Two of these carry 24 V and 0.37 A through the socket of a motor's brake, so the yearly need is 40,000.

Zero is the seat of the socket on its housing. Outward, the cable's plug takes a flat tab 1.5 x 0.6 mm; the tab should end at about 6 mm, because the socket's rim is at 7.6 mm. Inward, the contact passes a hole in the housing wall and enters a receptacle for the same tab size. Its face is at -6.4 mm and its slot 7 mm deep, and it should grip about 4 mm of the tab. The socket's plastic is solid round the contact from -6 to +1.8 mm, and is widest between -1.2 and +1.8 mm. The two contacts stand 3 mm apart, flat sides facing. They must not shift when the plug is pushed in or pulled.

Both ends ask for the same tab, so a straight strip does the job: 1.5 mm wide, 0.6 mm thick, from -10.4 to +6 mm. The inner end then sits 4 mm deep in its receptacle. At 0.37 A on 0.9 mm² the current density is only 0.4 A/mm², so the tab size decides the section and heating does not.

A plain strip could slide in its plastic. Two ears widen it to 3 mm between -0.3 and +0.9 mm, where the socket is thickest, and lock it in both directions. They leave 0.9 mm of plastic above and below. They lie in the plane of the strip, so they do not reduce the distance to the other contact.

The piece is flat and has no bends, so it is blanked from C260 brass, tumbled and gold plated. Tips have 0.6 mm corner radii to lead into plug and receptacle.

The model, in build123d:

```python
"""Brake contact. A tab at each end, and two ears that anchor it in the moulding; flat, with Y out of the socket."""

from build123d import *

CONTACT_T = 0.6
TAB_W = 1.5
PIN_TOP = 6
PIN_TAIL = 10.4
PIN_EARS = (-0.3, 0.9)


def outline(corners, plane=Plane.XY):
    """A sketch through corners (x, y) or (x, y, radius)."""
    twice_area = sum(a[0] * b[1] - a[1] * b[0] for a, b in zip(corners, [*corners[1:], corners[0]]))
    with BuildSketch(plane) as sketch:
        Polygon(*[corner[:2] for corner in corners[::1 if twice_area > 0 else -1]], align=None)
        for radius in sorted({corner[2] for corner in corners if len(corner) > 2}):
            places = [Vector(corner[:2]) for corner in corners if corner[2:] == (radius,)]
            fillet([v for v in sketch.vertices() if any((Vector(v) - p).length < 1e-4 for p in places)], radius)
    return sketch.sketch


r, edge = CONTACT_T / 2, TAB_W / 2
side = [(edge, -PIN_TAIL, 2 * r), (edge, PIN_EARS[0]), *[(TAB_W, z, r) for z in PIN_EARS], (edge, PIN_EARS[1]), (edge, PIN_TOP, 2 * r)]
with BuildPart() as contact:
    extrude(outline([*side, *[(-x, *rest) for x, *rest in side[::-1]]]), CONTACT_T)

result = contact.part
```
